Right half of the outer skin round a toy submarine's sealed tube. It also guards a vertical propeller duct. Datum: nose on the hull's axis; x aft, y to starboard, z up, mm.

- Tube: oval 27.7 x 29.7. The skin is 30 x 32, from x 22.5 to 70.5.
- Duct: about 13.4 across, vertical at x 55.2. Water must pass above and below, but no finger.
- It meets a mirrored half at y 0, and goes on sideways after the propeller is fitted.
- A deck box (inside 8 wide, roof z 17, x 24.3 to 47.7) and a keel box (inside 7 wide, floor z -18, x 24.3 to 47) hold both halves shut.
- Keel weights 4.7 wide lie in the keel box.
- The keel box's sides are cut away above z -17 from x 28 to 42.5, and the cover fills these windows.
- Neighbouring deck and keel ends reach over the skin to x 24.2, and the aft deck from x 68.6.
- The aft deck's air must escape forward into the duct, and the keel box's air aft into it.
- 200,000 a year, in fresh water.

Since the cover goes on sideways, I also mould it sideways: ABS in a plain two-plate mould, with the edges of grilles and notches drafted outward from the middle plane. No slide is needed. At the top of the upper grille, above the spine's underside, only the outer half of the mould reaches the slots. With the draft of the slots below they would narrow outward there by 0.04 mm a side and lock the cover in the mould, so a second cut widens them outward: the wide slots open from 3.4 mm at the spine to 3.5 at the deck's edge.

The wall is 1.1 mm, which leaves 0.05 mm over the tube. Each grille has three bars of 1.6 mm at 4.9 mm pitch, so the widest slots are 3.3 mm, or 3.5 at the top of the upper grille, where that cut thins the bars to 1.4 mm, and keep fingers out. Along the top, half of a 2.2 mm spine ties the bars together.

Ribs stand up under the deck box and down into the keel box. Each box straddles the ribs of both halves, so the cover needs no screws of its own. The keel ribs leave 4.9 mm between the halves for the 4.7 mm weights.

A vent under the deck's roof line leads the aft deck's air into the grille. The panel lines are engraved 0.2 mm deep.

CAD program (FreeCAD, mm):

```python
"""Starboard cover."""

import math
import FreeCAD as App
import Part
from FreeCAD import Vector

LENGTH = 122
WIDTH = 30
AXIS_Z = 19  # the hull's axis above the keel
HULL_Y, HULL_Z = WIDTH / 2, 16  # half axes of the oval middle body
BOW_X = 22.5
BAND_X = 70.5
WALL, COVER_WALL, CAP_WALL, RIB = 1.2, 1.1, 1, 1
DRAFT, CORE_DRAFT, CROWN = 1.5, 0.6, 0.8  # CROWN: the deck's top falls by this from the middle plane
SHUT_OFF = 3  # the least lean of a window's edge on which the halves of a mould meet; the lower grille's underside falls by it
GAP = 0.05
LINE_W, LINE_D, LINE_TOP = 0.45, 0.2, 14.65  # LINE_TOP: where the covers' lines end, at the deck and the keel
COVER_RINGS = (29, 41.3, 56.5)
COVER_HATCHES = (31.2, 39, 43.5, 66)
HATCH_L = 2.8
HATCH_Z = 13.75
DUCT_X = 55.2
DECK_Z, DECK_Y, DECK_FOOT, KEEL_Y = 18.2, 5, 15, 4.5  # DECK_FOOT: the height at which deck and keel have their widths
DECK_SEAM, GRILLE_HALF, AFT_DECK_X, KEEL_SEAM, KEEL_END, KEEL_END_R = 24.2, 7.5, 68.6, 47, 67, 2.5
RIDGES = ((DECK_Y, DECK_Z), (KEEL_Y, -AXIS_Z))  # half width and height of the deck and of the keel
BAR_W, BAR_PITCH, BAR_BLEND, SLOT_R, SLOT_CORNER, KEEL_GRILLE_HALF = 1.6, 4.9, 1.8, 8.5, 0.4, 6.9
RIM_R, RIM_H = 10, 0.4  # the raised rim round the upper grille
SPINE_Y, SPINE_Z = 1.1, DECK_Z - COVER_WALL  # the rib that joins its bars along the top: half width and underside
ROOF_Z = DECK_Z - WALL
COVER_VENT_Y = 3.1
NOTCH_PLAY = 0.2  # the covers pass sideways under the ends of deck and keel
PANEL_X0, PANEL_X1, PANEL_Z = 28, 42.5, -17
SIDES = (-1, 1)
FAR = 30  # reaches past the hull on every side
TOUCH = 0.02  # play of a part that lies on its seat


def slope(angle):
    return math.tan(math.radians(angle))


def block(x0, x1, y0, y1, z0, z1):
    return Part.makeBox(abs(x1 - x0), abs(y1 - y0), abs(z1 - z0), Vector(min(x0, x1), min(y0, y1), min(z0, z1)))


def prism(points, way):
    """A closed polygon, extruded."""
    return Part.Face(Part.makePolygon([*points, points[0]])).extrude(way)


def barrel(x0, x1, inset=0):
    """The oval middle body from x0 to x1, an inset under the skin."""
    oval = Part.Ellipse(Vector(x0, 0, HULL_Z - inset), Vector(x0, HULL_Y - inset, 0), Vector(x0, 0, 0))
    return Part.Face(Part.Wire([oval.toShape()])).extrude(Vector(x1 - x0, 0, 0))


def ring_line(x, y0=-FAR, y1=FAR):
    return block(x - LINE_W / 2, x + LINE_W / 2, y0, y1, -FAR, FAR)


def ridge(x0, x1, half, top, inset=0, blend=0, crown=0):
    """A straight length of deck or keel with drafted flanks; a blend sweeps their feet into the hull."""
    up = math.copysign(1, top)
    flank = lambda z: half - inset - (z - DECK_FOOT) * slope(DRAFT)
    crest, root = abs(top) - inset, 11
    eaves = crest - flank(crest) * slope(crown)
    low = root
    if blend:
        foot = HULL_Z * math.sqrt(1 - ((half + blend) / HULL_Y) ** 2) - 2 * GAP
        low = foot + 1.7 * blend
    outlines = []  # each side's, from the crest down to the root
    for side in SIDES:
        at = lambda y, z: Vector(x0, side * y, up * z)
        middle, corner, knee = at(0, crest), at(flank(eaves), eaves), at(flank(low), low)
        if crown:
            bevel = [corner + (p - corner).normalize() * LINE_D for p in (middle, knee)]
        else:
            bevel = [corner]
        edges = Part.makePolygon([middle, *bevel, knee]).Edges
        if blend:
            # an arc that leaves the flank tangentially
            toe = at(half + blend, foot)
            chord = toe - knee
            length = chord.Length
            turn = Vector(0, side * slope(DRAFT), -up).normalize() + chord.normalize()
            edges.append(Part.Arc(knee, knee + turn * (length / turn.Length ** 2), toe).toShape())
            edges += Part.makePolygon([toe, at(half + blend, root), at(0, root)]).Edges
        else:
            edges += Part.makePolygon([knee, at(0, root)]).Edges
        outlines.append(edges)
    section = Part.Face(Part.Wire([*outlines[0], *reversed(outlines[1])]))
    return section.extrude(Vector(x1 - x0, 0, 0))


def frame_line(x, z, l, h, w=LINE_W):
    """A closed engraved line that runs just inside this rectangle."""
    outer = block(x - l / 2, x + l / 2, 0, FAR, z - h / 2, z + h / 2)
    return outer.cut(block(x - l / 2 + w, x + l / 2 - w, 0, FAR, z - h / 2 + w, z + h / 2 - w))


def grille_rim():
    """The hull, raised within the upper grille's rim."""
    return barrel(BOW_X, BAND_X, -RIM_H).common(Part.makeCylinder(RIM_R, FAR, Vector(DUCT_X, 0, 0)))


def diamond(x0, x1, half):
    """A plan from x0 to x1 and half to each side, that is longest on the middle plane: the covers' draft."""
    less = half * slope(CORE_DRAFT)
    plan = (x0, 0), (x0 + less, -half), (x1 - less, -half), (x1, 0), (x1 - less, half), (x0 + less, half)
    return [Vector(x, y, 0) for x, y in plan]


def slot_spans(half):
    """From where to where the four slots beside the three bars of a grille reach."""
    bars = [k * BAR_PITCH + s * BAR_W / 2 for k in (-1, 0, 1) for s in SIDES]
    edges = [DUCT_X + x for x in (-half, *bars, half)]
    return zip(edges[::2], edges[1::2])


def grille_slots(half, height):
    """Those slots, from the hull's axis to this height."""
    duct = Part.makeCylinder(SLOT_R, 2 * FAR + 2, Vector(DUCT_X, 0, -FAR - 1))
    slots = []
    for x0, x1 in slot_spans(half):
        slot = prism(diamond(x0, x1, HULL_Y), Vector(0, 0, height)).common(duct)
        upright = [e for e in slot.Edges if e.BoundBox.ZLength > FAR / 2 and abs(e.CenterOfMass.y) > 1]
        slots.append(slot.makeFillet(SLOT_CORNER, upright))
    return slots


def cover_notch(x0, x1, half, top):
    """Where the end of a deck or of the keel reaches over the covers."""
    return prism(diamond(x0, x1, half + NOTCH_PLAY), Vector(0, 0, 2 * top))


def cover_notches():
    forward = [cover_notch(0, DECK_SEAM + 3 * GAP, half, top) for half, top in RIDGES]
    return [*forward, cover_notch(AFT_DECK_X - 3 * GAP, LENGTH, DECK_Y, DECK_Z)]


def cover_channels():
    """The gaps between the covers' ribs, above and below, and the vents from the keel and the aft deck to the grilles."""
    deck_y, keel_y = (half - CAP_WALL - GAP - RIB for half, _ in RIDGES)
    gaps = [block(0, DUCT_X - GRILLE_HALF + 0.5, -deck_y, deck_y, 0, 2 * DECK_Z), block(0, KEEL_SEAM + 2 * GAP, -keel_y, keel_y, 0, -2 * AXIS_Z)]
    return [*gaps, block(KEEL_SEAM, DUCT_X - KEEL_GRILLE_HALF + 0.5, -keel_y, keel_y, 0, -HULL_Z), drafted(AFT_DECK_X - 2 * WALL, AFT_DECK_X, 0, ROOF_Z, COVER_VENT_Y)]


def grille_bars(x0, x1):
    """A bar of the upper grille and one of the lower, from x0 to x1."""
    return [ridge(x0, x1, half, top, blend=BAR_BLEND, crown=crown) for (half, top), crown in zip(RIDGES, (CROWN, SHUT_OFF))]


def over_step():
    """What lies over the step on the sides of the upper bars, which falls outward from the spine's underside."""
    step = [(y, SPINE_Z - (abs(y) - SPINE_Y) * slope(SHUT_OFF)) for y in (-HULL_Y, 0, HULL_Y)]
    points = [Vector(-FAR, y, z) for y, z in (*step, (HULL_Y, FAR), (-HULL_Y, FAR))]
    return prism(points, Vector(FAR + LENGTH, 0, 0))


def drafted(x0, x1, z0, z1, half, corner=0):
    """A block across the middle plane that narrows toward both sides; a corner rounds its lower aft edge."""
    wires = []
    for y in (0, half):
        less = y * slope(CROWN)
        fore, aft, low, high = x0 + less, x1 - less, z0 + less, z1 - less
        if corner:
            r = corner - less
            k = r * (1 - math.sqrt(0.5))
            start, end = Vector(aft, y, low + r), Vector(aft - r, y, low)
            sides = Part.makePolygon([start, Vector(aft, y, high), Vector(fore, y, high), Vector(fore, y, low), end])
            wires.append(Part.Wire([*sides.Edges, Part.Arc(end, Vector(aft - k, y, low + k), start).toShape()]))
        else:
            start = Vector(aft, y, low)
            wires.append(Part.makePolygon([start, Vector(aft, y, high), Vector(fore, y, high), Vector(fore, y, low), start]))
    body = Part.makeLoft(wires, True, True)
    return body.fuse(body.mirror(Vector(0, 0, 0), Vector(0, 1, 0)))


def make_starboard_cover():
    """Half of the sleeve round the inner body, with half of each grille and the ribs that deck and keel grip."""
    bars, stock = BAR_PITCH + BAR_W, 0.2  # the slots trim this stock off the bars and the blocks beside them
    cover = barrel(BOW_X + 2 * GAP, BAND_X - 2 * GAP)
    cover = cover.makeChamfer(LINE_D, [e for e in cover.Edges if abs(e.CenterOfMass.x - BOW_X - 2 * GAP) < TOUCH])
    lines = [block(x - LINE_W / 2, x + LINE_W / 2, 0, FAR, -LINE_TOP, LINE_TOP) for x in COVER_RINGS]
    lines += [frame_line(x, HATCH_Z, HATCH_L, 1.1, LINE_W * 2 / 3) for x in COVER_HATCHES]
    core = barrel(BOW_X, BAND_X, LINE_D)
    cover = cover.cut([line.cut(core) for line in lines])
    rim_line = ring_line(COVER_RINGS[-1], SLOT_R - RIB).cut(barrel(BOW_X, BAND_X, LINE_D - RIM_H))
    parts = [grille_rim().cut(rim_line)]
    # the bars, and the short lengths of deck and keel beside them
    for k in (-1, 0, 1):
        x = DUCT_X + k * BAR_PITCH
        parts += grille_bars(x - BAR_W / 2 - stock, x + BAR_W / 2 + stock)
    parts.append(ridge(DUCT_X + GRILLE_HALF - stock, AFT_DECK_X, DECK_Y, DECK_Z, crown=CROWN))
    parts.append(ridge(KEEL_SEAM + 2 * GAP, DUCT_X - KEEL_GRILLE_HALF + stock, KEEL_Y, -AXIS_Z, crown=SHUT_OFF))
    keel_end = ridge(DUCT_X + KEEL_GRILLE_HALF - stock, KEEL_END + 1, KEEL_Y, -AXIS_Z, crown=SHUT_OFF)
    parts.append(keel_end.common(drafted(DUCT_X, KEEL_END, -AXIS_Z - 2 * GAP, 0, DECK_Y, KEEL_END_R)))
    # ribs under the deck and in the keel, and the panel that shows through the keel
    rib_x0 = DECK_SEAM + CAP_WALL + 3 * GAP
    parts.append(ridge(rib_x0, KEEL_SEAM - CAP_WALL, DECK_Y, ROOF_Z + CAP_WALL, CAP_WALL + GAP))
    parts.append(ridge(rib_x0, PANEL_X1 - 2 * GAP, KEEL_Y, -AXIS_Z, CAP_WALL + GAP))
    parts.append(ridge(PANEL_X0 + 2 * GAP, PANEL_X1 - 2 * GAP, KEEL_Y - 2 * GAP, PANEL_Z + 3 * GAP))
    cover = cover.multiFuse(parts).removeSplitter()
    # hollows and openings
    cover = cover.cut(barrel(BOW_X, BAND_X, COVER_WALL))
    cover = cover.cut([*cover_channels(), *cover_notches()])
    cover = cover.cut([ridge(DUCT_X - bars, DUCT_X + bars, half, top, BAR_W, crown=CROWN) for half, top in RIDGES])
    # the short lengths of deck and keel behind the grilles are open toward them
    deck_room = drafted(DUCT_X + GRILLE_HALF - 0.5, AFT_DECK_X - WALL, 0, DECK_Z - COVER_WALL, DECK_Y - WALL)
    cover = cover.cut(deck_room.cut(over_step()))
    cover = cover.cut(drafted(DUCT_X + KEEL_GRILLE_HALF - 0.5, KEEL_END - WALL, COVER_WALL - AXIS_Z, 0, KEEL_Y - WALL, KEEL_END_R - COVER_WALL))
    cover = cover.cut(grille_slots(GRILLE_HALF, FAR))
    cover = cover.cut(grille_slots(KEEL_GRILLE_HALF, -FAR))
    # the spine; over the step, the slots beside it and the deck's aft end are drafted outward, on the starboard side that the split keeps
    spine = ridge(DUCT_X - GRILLE_HALF + 2 * GAP, DUCT_X + GRILLE_HALF + stock, DECK_Y, DECK_Z, crown=CROWN)
    spine = spine.common(block(0, LENGTH, -SPINE_Y, SPINE_Y, SPINE_Z, FAR))
    cover = cover.fuse(spine).removeSplitter()
    more = GAP + DECK_Y * slope(CORE_DRAFT)
    room = over_step()
    openings = []
    for x0, x1, y in (*[(*span, SPINE_Y) for span in slot_spans(GRILLE_HALF)], (AFT_DECK_X - 3 * GAP, BAND_X, 0)):
        plan = (x0 - GAP, y), (x1 + GAP, y), (x1 + more, SPINE_Y + DECK_Y), (x0 - more, SPINE_Y + DECK_Y)
        openings.append(prism([Vector(px, py, HULL_Z) for px, py in plan], Vector(0, 0, DECK_Y)).common(room))
    cover = cover.cut(openings)
    return cover.common(block(0, LENGTH, 0, FAR, -FAR, FAR)).removeSplitter()


result = make_starboard_cover()
Part.show(result)
```
